A drone's steadied camera hangs under the nose on rubber, away from the rotors' vibration. This part lies between the rubber and the first motor. Sizes count from the pan axis.

- Four silicone dampers hold it from above, on a 25 mm square. They snap into 5 mm holes in 2 mm sheet and bulge to 9 mm.
- The pan motor is screwed under it: 17.5 mm across, three M2 threads on a 10 mm circle, one of them straight ahead. A cable harness goes up through its 4 mm hollow shaft.
- A threaded M3 post, 5.5 mm across flats, hangs 12.6 mm behind the axis and stops the pan.
- The camera unit is fitted in one piece from below: this part, with its dampers and the pan motor, goes up through a 35 mm square opening with 4.5 mm corners, and the camera stays outside.
- It carries about 65 g; the motor's peak torque is 0.01 N m.
- 150 a year.

The dampers ask for 2 mm sheet, and the opening allows less than 35 mm. A 34 mm square with 4 mm corners passes with half a millimetre to spare on each side and reaches just as far as the dampers bulge.

Load hardly counts: the peak torque puts 0.01 / 0.0126 = 0.8 N on the stop post. Phenolic laminate, drilled and routed, is stiff enough and needs no tooling.

The rest is holes. Four of 5 mm take the dampers and keep 2 mm of material to the edge. Three of 2.4 mm hold the motor, and one of 3.4 mm the post. A central 5 mm hole, wider than the motor's 4 mm bore, keeps the harness off the plate's edge.

CAD program (CadQuery, mm):

```python
"""Gimbal plate."""

import math
import cadquery as cq

CORNERS = [(1, -1), (-1, 1), (1, 1), (-1, -1)]  # signs of x and y
PLATE_T = 2
CLEAR_M3 = 3.4
CLEAR_M2 = 2.4
DAMPER_NECK = 5
GIMBAL_PLATE_S = 34
GIMBAL_DAMPERS = 25
SERVO_PCD = 10
PAN_POST = 12.6


def polar(radius, angle):
    return radius * math.cos(math.radians(angle)), radius * math.sin(math.radians(angle))


def grid(length, width):
    """The four corners of a hole pattern."""
    return [(a * length / 2, b * width / 2) for a, b in CORNERS]


SERVO_HOLES = [polar(SERVO_PCD / 2, angle) for angle in (0, 120, 240)]
GIMBAL_HOLES = {CLEAR_M2: SERVO_HOLES, CLEAR_M3: [(-PAN_POST, 0)], DAMPER_NECK: [*grid(GIMBAL_DAMPERS, GIMBAL_DAMPERS), (0, 0)]}

result = (
    cq.Workplane("XY")
    .box(GIMBAL_PLATE_S, GIMBAL_PLATE_S, PLATE_T, centered=(True, True, False))
    .edges("|Z")
    .fillet(4)
)
for d, places in GIMBAL_HOLES.items():
    result = result.faces(">Z").workplane(origin=(0, 0, 0)).pushPoints(places).hole(d)
```
